On top of a hand pump sits a swivelling mount that anchors the lever's link and holds a steadying handle. 600 a year. The datum is the pump barrel's axis and its upper shoulder.

You turn on a journal of 21.94 mm diameter and 20.5 mm height, with a 0.8 mm root radius. A thrust washer, 25 mm across and 1.5 mm thick, lies on top of it under a nut. The reservoir's roof is 0.4 mm below the shoulder; its neck is 34 mm across, and widens only from 8 mm below the shoulder.

The link's pin is 28 mm from the axis and 11 mm up. The pin is 5.96 mm thick, with 18.4 mm between its head and clip. The link is 8 mm thick and 16 mm wide, leans up to 14° toward the barrel, and pulls upward with 3.2 kN. Its tail hangs through the fork, and when the link is upright reaches 20 mm below the pin and 10 mm toward the barrel.

The handle is a 20 mm tube at the same height, opposite the link, with a hole for a 5 mm spring pin 10 mm from its end. A hand may load it with 350 N, 350 mm from the axis.

Boss, fork and sleeve point three ways, so the part is investment-cast in 42CrMo4, with stock on the boss's faces. Journal bore, washer recess, handle seat and pin holes are then bored and reamed.

The boss is 22 mm high and bored to 22 mm, 0.06 mm over the journal. A recess in its top takes the thrust washer and leaves 0.15 mm of end play, so it swivels but cannot lift off. The bore's mouth is chamfered to clear the journal's root radius.

The fork is 18 mm wide, to suit the pin, with a gap of 8.6 mm for the link. Each ear is 4.7 mm thick and bears on the pin with 57 MPa. The fork's floor is slanted, because the link leans toward it at full lift.

The handle's sleeve is 30 mm across and holds the tube for 32 mm. That long seat takes the bending; the spring pin, through one wall, only stops the tube from sliding or turning.

CAD program (FreeCAD, mm):

```python
"""Handle mount. The origin is on the barrel's axis, 11 mm above its upper shoulder."""

import math

import FreeCAD as App
import Part
from FreeCAD import Vector

MOUNT_H = 22
JOURNAL_D = 22
JOURNAL_R = 0.8
END_PLAY = 0.15
THRUST_WASHER = (18, 25, 1.5)
LEVER_MAX = 52
CRANK = 28
LINK_L = 44
LINK_W = 16
PIN_D = 6
EAR_R = 10
EARS_W = 18
EAR_GAP = 8.6
MOUNT_D, SLEEVE_D, SLEEVE_FROM, SLEEVE_TO = 35, 30, 21, 55
MOUNT_RECESS, MOUNT_MOUTH = (THRUST_WASHER[1] + 0.5, THRUST_WASHER[2] + END_PLAY, 180), (JOURNAL_D + 2 * JOURNAL_R, 0, 90)
TUBE_D = 20
SLEEVE_BORE, HANDLE_PIN_D, HANDLE_PIN_AT = (TUBE_D + 0.1, 32, 180), 5, 10
HANDLE_X = SLEEVE_TO - SLEEVE_BORE[1]


def lean(lever):
    return math.degrees(math.asin(CRANK * (1 - math.cos(math.radians(lever))) / LINK_L))


LEAN_MAX = lean(LEVER_MAX)


def drill(part, at, along, bore):
    """Cuts a drilling into the part."""
    d, depth, point = bore
    if depth > 0:
        part = part.cut(Part.makeCylinder(d / 2, depth, at, along))
    if point < 180:
        tip = d / 2 * math.tan(math.radians(90 - point / 2))
        part = part.cut(Part.makeCone(d / 2, 0, tip, at + along * depth, along))
    return part


def mount_casting():
    y = -EARS_W / 2
    arc = Part.Arc(Vector(-CRANK, y, EAR_R), Vector(-CRANK - EAR_R, y, 0), Vector(-CRANK, y, -EAR_R)).toShape()
    sides = Part.makePolygon([
        Vector(-CRANK, y, -EAR_R),
        Vector(0, y, -EAR_R),
        Vector(0, y, EAR_R),
        Vector(-CRANK, y, EAR_R),
    ])
    ears = Part.Face(Part.Wire([arc] + sides.Edges)).extrude(Vector(0, EARS_W, 0))

    body = Part.makeCylinder(MOUNT_D / 2, MOUNT_H, Vector(0, 0, -MOUNT_H / 2))
    neck_w = SLEEVE_D - 1
    neck = Part.makeBox(SLEEVE_FROM, neck_w, MOUNT_H, Vector(0, -neck_w / 2, -MOUNT_H / 2))

    sleeve = Part.makeCylinder(SLEEVE_D / 2, SLEEVE_TO - SLEEVE_FROM, Vector(SLEEVE_FROM, 0, 0), Vector(1, 0, 0))
    sleeve = sleeve.makeFillet(2, [e for e in sleeve.Edges if e.CenterOfMass.x > SLEEVE_TO - 0.1])

    casting = body.fuse(neck).removeSplitter()
    casting = casting.fuse(ears).removeSplitter()
    casting = casting.fuse(sleeve).removeSplitter()

    # the floor of the fork is slanted to clear the link
    slant = math.radians(LEAN_MAX)
    top, knee = ((LINK_W / 2 + 1 + z * math.sin(slant)) / math.cos(slant) - CRANK for z in (MOUNT_H / 2, 3))
    fork = [(-2 * CRANK, MOUNT_H / 2), (top, MOUNT_H / 2), (knee, 3), (knee, 0), (top, -MOUNT_H / 2), (-2 * CRANK, -MOUNT_H / 2)]
    outline = Part.makePolygon([Vector(x, -EAR_GAP / 2, z) for x, z in fork + fork[:1]])
    return casting.cut(Part.Face(outline).extrude(Vector(0, EAR_GAP, 0)))


part = mount_casting()
part = part.cut(Part.makeCylinder(JOURNAL_D / 2, 2 * MOUNT_H, Vector(0, 0, -MOUNT_H)))
part = drill(part, Vector(0, 0, MOUNT_H / 2), Vector(0, 0, -1), MOUNT_RECESS)
part = drill(part, Vector(0, 0, -MOUNT_H / 2), Vector(0, 0, 1), MOUNT_MOUTH)
part = drill(part, Vector(SLEEVE_TO, 0, 0), Vector(-1, 0, 0), SLEEVE_BORE)
part = drill(part, Vector(HANDLE_X + HANDLE_PIN_AT, 0, 0), Vector(0, 1, 0), (HANDLE_PIN_D, SLEEVE_D, 180))
part = part.cut(Part.makeCylinder(PIN_D / 2, 2 * EARS_W, Vector(-CRANK, -EARS_W, 0), Vector(0, 1, 0)))

result = part.removeSplitter()
Part.show(result)
```
